Operators should see a robot's state from any side, by a glowing line round its tool head. Four lamps inside shine outward through windows 8 mm wide, a quarter turn apart. The line fills a groove 2.5 mm high between two metal parts 82 mm across, which screws pull to a fixed distance; the groove's floor is 77.8 mm across. The same joint has to keep out splash and dust (IP54). 500 arms are built a year, with one such line each.

One piece can both carry the light and seal the joint if it is soft and lets light through, so I choose silicone, in a milky grade that scatters the lamps' light sideways. The section is a plain rectangle, and at 500 a year it is laser cut from 3 mm sheet without any tool.

Closing the joint to 2.5 mm squeezes the ring by 17%, enough to seal on both flat faces. The bore is 78 mm, so it slips over the 77.8 mm step and is held centred, even when only the ends of five posts are left of that step. The outside is 82 mm, flush with the metal when free. Squeezed, the 2 mm wide section grows to about 2.4 mm and bulges slightly from the groove, which I accept.

Clear silicone would let the light of four 8 mm windows straight out through its 2 mm, so operators would see four spots little wider than the windows, with about 53 mm of nearly dark ring between them (78π / 4 - 8). Milky silicone alone can't bridge such gaps, so I ask the tool head's designer to widen the windows until only five posts 8 mm wide are left between them: one round each of the four screws and one round the dowel that sets the tool head's angle. The windows stay 5 mm high and end at the groove's floor, so that the ring keeps its whole upper sealing face. Each post is round toward the ring and runs straight in to the head's bore, 62 mm across, where a spigot centres the head; a plain round post would end 0.5 mm short of that bore (35.5 - 4 - 31). Of the tool board's designer I ask 18 lamps in place of four, about 10 mm apart round the edge of the 60 mm board (60π / 18). The posts' round ends are centred 35.5 mm from the axis and the groove's floor lies at 38.9 mm, so each touches the ring over only about 4 mm (2√(4² - 3.4²)); there the line dims but does not break. Until both the tool head and its board are changed, the ring seals but shows four blurred spots, not yet a line.

The model, in build123d:

```python
"""Light ring."""

import math
from build123d import *

TOOL_D = 82


class LIGHT_RING:
    """Milky silicone, to scatter the lamps' light; it also seals the head."""

    bore = 78
    height = 2.5  # squeezed in the groove
    free = 3


def chamfered(profile):
    """A closed outline of (r, z); a third number chamfers that corner."""
    points = []
    for k, (r, z, *size) in enumerate(profile):
        for other in (profile[k - 1], profile[(k + 1) % len(profile)]) if size else (None,):
            share = size[0] / math.dist((r, z), other[:2]) if size else 0
            points.append((r + (other[0] - r) * share, z + (other[1] - z) * share) if size else (r, z))
    return points


def half_section(profile):
    return Face(Wire.make_polygon([(r, 0, z) for r, z in chamfered(profile)]))


def ring_section(bore, d, z0, z1, *edge):
    return half_section([(bore / 2, z0, *edge), (d / 2, z0, *edge), (d / 2, z1, *edge), (bore / 2, z1, *edge)])


with BuildPart() as ring:
    revolve(ring_section(LIGHT_RING.bore, TOOL_D, 0, LIGHT_RING.free), Axis.Z)

result = ring.part
```
